Every rivet gun ships with a small wrench, so that users can swap nosepieces and strip the jaws without their own tools.

It must fit two 12 mm hexagons. One is on the nosepiece, 3 mm long, with a 9.5 mm round boss in front that the wrench passes over. The other is on the front of the jaw case and only 2.5 mm long, with a 16 mm round shoulder right behind it. Both are reached from the front, along their axis. The jaw case is tightened to 6 Nm. Users often have little room to swing. It lies loose in the pack and gets wet like everything else. 20,000 a year; keep it pocket size.

At 2.5 mm the shorter hexagon rules out a thick spanner, so I blank this one from 1.5 mm sheet. The steel is 16MnCr5, case hardened so that the thin edges don't round off, then zinc plated.

A closed ring holds such a short hexagon better than open jaws, which would spread. It has twelve points, so it finds a new hold every 30° where there is little room. The opening is 12.25 mm across flats, which leaves play for the plating. The ring is 19 mm outside, with about 2.5 mm of steel beyond the points.

The shank is 13.2 mm wide. At 6 Nm it bends at 6,000 / 43.6 = 138 MPa, and the hand pushes with about 115 N at the far end, 52 mm from the ring's centre. That end is round, with a 10 mm hole. The whole wrench is 68 mm long.

The part in FreeCAD (millimetres):

```python
"""Wrench."""

import math

import FreeCAD as App
import Part
from FreeCAD import Vector

NOSE_AF = 12
WRENCH_L, WRENCH_W, WRENCH_RING_D, WRENCH_EYE_D, WRENCH_T = 52, 13.2, 19, 10, 1.5
WRENCH_AF, WRENCH_POINT_R, WRENCH_CORNER_R = NOSE_AF + 0.25, 0.75, 0.3  # a 12 mm opening to ISO 691, once plated

Z = Vector(0, 0, 1)


def upright_edges(shape):
    return [e for e in shape.Edges if e.BoundBox.ZLength > WRENCH_T / 2]


ring = Part.makeCylinder(WRENCH_RING_D / 2, WRENCH_T, Vector(WRENCH_L, 0, 0))
r = WRENCH_W / 2
outline = Part.Wire(
    [
        Part.makeLine(Vector(0, -r, 0), Vector(WRENCH_L, -r, 0)),
        Part.makeLine(Vector(WRENCH_L, -r, 0), Vector(WRENCH_L, r, 0)),
        Part.makeLine(Vector(WRENCH_L, r, 0), Vector(0, r, 0)),
        Part.Arc(Vector(0, r, 0), Vector(-r, 0, 0), Vector(0, -r, 0)).toShape(),
    ]
)
wrench = Part.Face(outline).extrude(Z * WRENCH_T).fuse(ring).removeSplitter()
neck = [
    e
    for e in upright_edges(wrench)
    if e.CenterOfMass.x > WRENCH_L / 2 and abs(e.CenterOfMass.y) > 1
]
wrench = wrench.makeFillet(WRENCH_T, neck)
wrench = wrench.cut(Part.makeCylinder(WRENCH_EYE_D / 2, WRENCH_T))

# twelve points, for the hexagons of nosepieces and jaw case
hexagon_r = WRENCH_AF / 2 / math.cos(math.radians(30))
corners = [
    Vector(hexagon_r * math.cos(math.radians(a)), hexagon_r * math.sin(math.radians(a)), 0)
    for a in range(0, 360, 60)
]
hexagon = Part.Face(Part.makePolygon(corners + corners[:1])).extrude(Z * WRENCH_T)
middle_r = WRENCH_AF / 2 + 0.5  # between the inner points and the outer corners
opening = hexagon.rotated(Vector(0, 0, 0), Z, 15).fuse(hexagon.rotated(Vector(0, 0, 0), Z, 45)).removeSplitter()
opening = opening.makeFillet(
    WRENCH_CORNER_R,
    [e for e in upright_edges(opening) if math.hypot(e.CenterOfMass.x, e.CenterOfMass.y) > middle_r],
)
opening = opening.makeFillet(
    WRENCH_POINT_R,
    [e for e in upright_edges(opening) if math.hypot(e.CenterOfMass.x, e.CenterOfMass.y) < middle_r],
)

result = wrench.cut(opening.translated(Vector(WRENCH_L, 0, 0)))
Part.show(result)
```
